A window cleaning robot hangs from its supply cord in a fall, and the cord ends in a crimped copper hexagon, 10 mm across flats and 7 mm long, that bears upward on a steel plate. We need the part under that plate which keeps the hexagon from being pushed inward or twisted; the plate itself takes the 400 N pull. With the cord's axis and the plate's underside as datum, the plate is 36 x 16 mm and is held by 2.9 mm screws at 12 mm on either side, which run down into posts 7.2 mm across whose tops may be set to suit this part's thickness. About 18 mm is free below the plate between the posts; two 1.8 mm wires leave the hexagon's lower end toward the front, already crimped on when this part is fitted. Yearly need: 100,000.

The main load passes by this part, so it only has to be a close cup that can be fitted round wires already in place. Moulded PA6 is tough enough to be clamped under screws.

A flange of the plate's own outline, 36 x 16 x 2 mm, lies between plate and posts, so the same two screws hold it through 3.3 mm holes. Below it hangs a cup about 14.8 mm across, which leaves some 0.9 mm to each post.

Its hexagonal pocket is 10.4 mm across flats at the mouth and 7.1 mm deep. The copper piece drops in freely and can't turn, and a 1.5 mm floor stops it from being pushed in.

A slot 4.8 mm wide runs from the centre out through the front of flange, wall and floor. The two wires need 3.6 mm side by side, so they are laid in from the side and nothing has to be threaded.

The part in FreeCAD (millimetres):

```python
"""Cord grip. Cup under the anchor plate. It holds the cord's stop against push and twist, and the cores are laid in through its slot.
The cord's axis is x = y = 0, the plate's underside lies at z = 53.8, and the front is +y."""

import math
import FreeCAD as App
import Part
from FreeCAD import Vector

FINE_DRAFT = 0.6
RIB = 1.5
SIDES = (1, -1)  # right and left, or front and rear
CLEAR = 3.3
ANCHOR, ANCHOR_R, ANCHOR_X, ANCHOR_Z, GRIP_T = (36, 16, 2.5), 3, 12, 51.8, 2
STOP_AF, STOP_L = 10, 7


def both_sides(*points):
    return [(s * x, y) for x, y in points for s in SIDES]


def lean(height, degrees=FINE_DRAFT):
    return height * math.tan(math.radians(degrees))


def hexagon(apothem, z):
    r = apothem / math.cos(math.radians(30))
    angles = [math.radians(60 * i) for i in range(6)]
    points = [Vector(r * math.cos(a), r * math.sin(a), z) for a in angles]
    return Part.makePolygon(points + points[:1])


def pins(places, d, root, tip, degrees=FINE_DRAFT):
    """Round bosses, d across at the tip and wider toward the root."""
    height = abs(tip - root)
    axis = Vector(0, 0, math.copysign(1, tip - root))
    if degrees:
        return [Part.makeCone(d / 2 + lean(height, degrees), d / 2, height, Vector(x, y, root), axis)
                for x, y in places]
    return [Part.makeCylinder(d / 2, height, Vector(x, y, root), axis) for x, y in places]


def bores(body, places, d, mouth, floor, degrees=0):
    """Cored holes, d across at the floor."""
    return body.cut(pins(places, d, mouth, floor, degrees))


ANCHOR_UNDER = ANCHOR_Z + GRIP_T
STOP_Z = ANCHOR_UNDER - STOP_L

floor = STOP_Z - 0.1

plate = Part.makeBox(ANCHOR[0], ANCHOR[1], GRIP_T, Vector(-ANCHOR[0] / 2, -ANCHOR[1] / 2, ANCHOR_Z))
corners = [e for e in plate.Edges if e.BoundBox.ZLength > GRIP_T / 2]
plate = plate.makeFillet(ANCHOR_R, corners)
grip = plate.fuse(pins([(0, 0)], STOP_AF + 4.8, ANCHOR_Z, floor - RIB)).removeSplitter()

# Hexagonal seat of the stop
apothem = STOP_AF / 2 + 0.2
seat = Part.makeLoft([hexagon(apothem - lean(ANCHOR_UNDER - floor), floor),
                      hexagon(apothem, ANCHOR_UNDER)], True, True)
grip = grip.cut(seat)

# Slot for the cores, round at the cord's axis and open to the front
depth = STOP_L + 2 * RIB
bottom = ANCHOR_UNDER - depth
r_top = 4.8 / 2
r_bottom = r_top - lean(depth)
slot_end = Part.makeCone(r_bottom, r_top, depth, Vector(0, 0, bottom), Vector(0, 0, 1), 180)
slot_end.rotate(Vector(0, 0, 0), Vector(0, 0, 1), 180)
section = Part.makePolygon([
    Vector(-r_bottom, 0, bottom),
    Vector(r_bottom, 0, bottom),
    Vector(r_top, 0, ANCHOR_UNDER),
    Vector(-r_top, 0, ANCHOR_UNDER),
    Vector(-r_bottom, 0, bottom),
])
slot = Part.Face(section).extrude(Vector(0, ANCHOR[1], 0)).fuse(slot_end).removeSplitter()
grip = grip.cut(slot)

grip = bores(grip, both_sides((ANCHOR_X, 0)), CLEAR, ANCHOR_Z, ANCHOR_UNDER)

result = grip.removeSplitter()
Part.show(result)
```
